Design the nut that holds a quadcopter propeller and finishes it off as a smooth nose. Students will fit and remove it often, with nothing more than a small pin as a tool.

The nut bears on the propeller hub's top face, which is 13 mm across; call that zero. A threaded stem, M5 x 0.8 right-hand, stands 7 mm above it. Tightening the nut also closes a collet on the motor shaft, which takes about 160 N of pull. The rotor spins anticlockwise from above at up to 9,000 rpm, so the nut must not throw it out of balance. The hub is glass-filled plastic. Upside down on the bench, the craft rests on its four nuts: each must be more than 15.1 mm high, to keep the autopilot's lid off the bench, and at most 19 mm, to keep the craft within its 90 mm height. 8,000 a year.

Because it spins at 9,000 rpm, everything is kept symmetrical about the axis. The nut is turned from 6061-T6 bar, light and quick to cut.

It is 13 mm across to match the hub, so 160 N spreads over about 112 mm² of plastic at 1.4 MPa. A 5 mm straight skirt runs smoothly into a rounded nose that ends 17 mm up in a 2.4 mm flat. That leaves 1.9 mm under the upturned autopilot and 2 mm to the height limit.

The M5 thread is 8.5 mm deep, so the 7 mm stem never bottoms. The 4.2 mm tapping drill goes on to 10.3 mm. Right-hand thread suits an anticlockwise rotor: drag on the propeller tightens it.

A 2 mm cross hole at 13.3 mm takes the pin, with 2 mm of metal between it and the full-width end of the drilled bore. A 118° drill point goes 1.26 mm deeper and leaves 0.7 mm on the axis, which is enough, as the pin's torque passes down the thick wall around it. The surface slopes there, so each end has a 3 mm spot face. The drill starts square, and equal faces on both sides keep the balance.

CAD program (FreeCAD, mm):

```python
"""Spinner nut."""

import math

import FreeCAD as App
import Part
from FreeCAD import Vector

STEM_D = 5
SPINNER_D, SPINNER_H, SPINNER_SKIRT, SPINNER_TIP, SPINNER_TAP, SPINNER_DRILL, SPINNER_BORE = 13, 17, 5, 2.4, 8.5, 10.3, 4.2
TOMMY_D, TOMMY_Z, SPOT_D, SPOT_X = 2, 13.3, 3, 3.1  # the tommy hole has a spot face at each end, so that the nut stays in balance


def spinner_arc():
    """Radius of the ogive, which leaves the skirt along its tangent."""
    rise, fall = SPINNER_H - SPINNER_SKIRT, (SPINNER_D - SPINNER_TIP) / 2
    return (rise ** 2 + fall ** 2) / (2 * fall)


radius = spinner_arc()
half_angle = math.asin((SPINNER_H - SPINNER_SKIRT) / radius) / 2
tip = Vector(SPINNER_TIP / 2, 0, SPINNER_H)
skirt = Vector(SPINNER_D / 2, 0, SPINNER_SKIRT)
middle = Vector(SPINNER_D / 2 - radius + radius * math.cos(half_angle), 0, SPINNER_SKIRT + radius * math.sin(half_angle))

outline = Part.makePolygon([tip, Vector(0, 0, SPINNER_H), Vector(0, 0, 0), Vector(SPINNER_D / 2, 0, 0), skirt])
ogive = Part.Arc(skirt, middle, tip).toShape()
profile = Part.Face(Part.Wire(outline.Edges + [ogive]))
nut = profile.revolve(Vector(0, 0, 0), Vector(0, 0, 1), 360)

nut = nut.cut(Part.makeCylinder(STEM_D / 2, SPINNER_TAP))  # M5
nut = nut.cut(Part.makeCylinder(SPINNER_BORE / 2, SPINNER_DRILL))
nut = nut.cut(Part.makeCylinder(TOMMY_D / 2, SPINNER_D, Vector(-SPINNER_D / 2, 0, TOMMY_Z), Vector(1, 0, 0)))
for side in (1, -1):
    nut = nut.cut(Part.makeCylinder(SPOT_D / 2, SPINNER_D / 2, Vector(side * SPOT_X, 0, TOMMY_Z), Vector(side, 0, 0)))

result = nut
Part.show(result)
```
